- Pivot on which the tilting head of a glass-lifting machine turns through 180°.
- 100 a year.
- It passes two side plates, each 10 mm thick, with 30 mm H7 holes and outer faces 120 mm apart.
- Between them the head turns on two dry bushes of 30 mm bore and 26 mm length, centred 36.5 mm each side of the middle.
- The pin must not turn in the plates. An M6 thread in one outer face, 26 mm from the axis, is there for this.
- On the far side, allow 3 mm for shim rings, then a standard circlip.
- Load: up to 30 kN across the pin, from the pane's weight and the tilt linkage.
- A fitter must be able to draw it on site; rain and dust.

Each side takes 15 kN. It acts 18.5 mm inboard of the plate's middle, so the pin bends with 278 Nm; at 30 mm diameter that is 105 MPa. Pressure in the plate's hole is 50 MPa. Quenched and tempered 42CrMo4 carries this with a wide margin, and its harder surface suits the dry bushes.

It is turned from bar in one piece. The shank is 29.95 mm, so it slides through plates and bushes by hand. It is zinc-plated to that size, since bare steel would rust fast in the plates and could not be drawn. In the bushes, though, the zinc covers the hard steel: it is soft, wears off into their lining and leaves the pin to rust there. The shank must be hard-chromed instead, and ground to 29.95 mm over the chrome.

A 68 mm flange, 5 mm thick, forms the head. It has a 6.6 mm hole 26 mm off the axis for an M6 screw. This keeps the pin still, so wear goes into the replaceable bushes and not into the plates.

The circlip groove, 28.6 mm in diameter, starts about 123 mm from the head: 120 mm of plates and 3 mm of shims. A chamfer leads the pin in.

CAD program (FreeCAD, mm):

```python
"""Tilt pin, along z: its head's underside is on z = 0, and the middle between the plates at z = -60."""

import FreeCAD as App
import Part
from FreeCAD import Vector

PLAY = 0.05  # off a pin that runs in an H7 hole
CLEAR = {3: 3.4, 4: 4.5, 5: 5.5, 6: 6.6, 8: 9, 10: 11, 12: 13.5}  # ISO 273
CIRCLIP = {20: (19, 1.2), 25: (23.9, 1.2), 30: (28.6, 1.5), 40: (37.5, 1.75)}  # DIN 471: groove, thickness
SHIM_PACK = {20: (28, 2.5), 25: (35, 2.5), 30: (42, 3), 40: (50, 3)}  # DIN 988: outside, thickness; rings are taken out or added to suit each welded fork
KEEPER_OUT, FLAG_T = 11, 5  # a pin's keeper screw lies so far outside its shank
PLATE = 10
INNER = 100


def revolved(corners):
    """A section (r, z) turned about z."""
    points = [Vector(r, 0, z) for r, z in corners]
    section = Part.Face(Part.makePolygon(points + points[:1]))
    return section.revolve(Vector(0, 0, 0), Vector(0, 0, 1), 360)


def turned(start, steps, edge=0.5):
    """A round piece along z from start: outside as steps (diameter, up to z), chamfered at both ends."""
    ends = [start] + [z for _, z in steps]
    line = [(d / 2, z) for (d, _), z0, z1 in zip(steps, ends, ends[1:]) for z in (z0, z1)]
    (r0, z0), (r1, z1) = line[0], line[-1]
    outside = [(r0 - edge, z0), (r0, z0 + edge), *line[1:-1], (r1, z1 - edge), (r1 - edge, z1)]
    return revolved(outside + [(0, z1), (0, z0)])


def keeper_hole(d):
    return Part.makeCylinder(CLEAR[6] / 2, FLAG_T, Vector(d / 2 + KEEPER_OUT, 0, FLAG_T), Vector(0, 0, -1))


NOSE_GRIP = INNER + 2 * PLATE
d = 30
grip = NOSE_GRIP
flag = True
clip = True

groove, t = CIRCLIP[d]
head = (d + 38, FLAG_T) if flag else (d + 8, 3)
reach = grip + SHIM_PACK[d][1]
tip = [(d - PLAY, -reach - t - 0.3), (groove, -reach - 0.2)] if clip else []
blank = turned(-reach - d / 5 if clip else -grip, [*tip, (d - PLAY, 0), head], edge=1)

result = blank.cut(keeper_hole(d)) if flag else blank
Part.show(result)
```
